A servo crank swings a small stalk-cutting blade by a pin in a slot. We want a roller on that pin so the slot doesn't wear.

The pin is bronze, 5 mm in diameter. Its free length is 3.6 mm, between a 7 mm shoulder and a 5.7 mm screw head. The blade is hardened steel, 1.5 mm thick, with a slot 8.2 mm wide; it lies 1.2 to 2.7 mm above the shoulder.

Each cut presses about 50 N on the roller. If the blade jams just before it shuts, the stalled servo can press 2.1 kN; that is rare, and the roller may be replaced afterwards. Sap and water get in, and nobody will oil it. Fifty a year.

The blade touches the roller along only 1.5 mm, so hardness decides the material. I use 420 stainless, which resists sap and hardens to 52 HRC. At 50 N the contact pressure is about 0.55 GPa, which it takes for good. The rare 2.1 kN jam gives about 3.6 GPa and may leave a mark; I accept that on a part that can be changed.

It is turned and parted off, hardened, and then its bore is ground to 5.05 mm, so the running fit on the bronze pin is made after the heat has moved the steel. The outside is 8 mm, with 0.2 mm of play in the slot.

The width is 3.5 mm, 0.1 less than the pin's free length. The roller turns freely and still overlaps the blade by about 1 mm on both sides, so the blade always bears with its whole thickness.

CAD program (build123d, mm):

```python
"""Crank roller. Hardened; it rolls in the blade's slot and bears on the blade's whole thickness."""

from types import SimpleNamespace as Sizes
from build123d import *

CRANK_BUSH = Sizes(d=5, bore=3.1, flange=7, flange_thick=5.8)
ROLLER = Sizes(d=8, width=3.5, play=0.05)
CRANK_BUSH.length = CRANK_BUSH.flange_thick + ROLLER.width + 2 * ROLLER.play


def half_section(*corners):
    """A turned piece's outline through (diameter, z); a third number is a chamfer, or a radius if negative."""
    with BuildSketch() as sketch:
        with BuildLine():
            Polyline([(d / 2, z) for d, z, *_ in corners], close=True)
        make_face()
        for d, z, size in (c for c in corners if len(c) == 3):
            corner = sketch.vertices().sort_by_distance((d / 2, z, 0))[0]
            if size > 0:
                chamfer(corner, size)
            else:
                fillet(corner, -size)
    return Plane.XZ * sketch.face()


def roller_section(bore=CRANK_BUSH.d + ROLLER.play):
    return half_section((bore, 0), (ROLLER.d, 0), (ROLLER.d, ROLLER.width, 0.2), (bore, ROLLER.width))


with BuildPart() as roller:
    revolve(roller_section(), Axis.Z)

result = roller.part
```
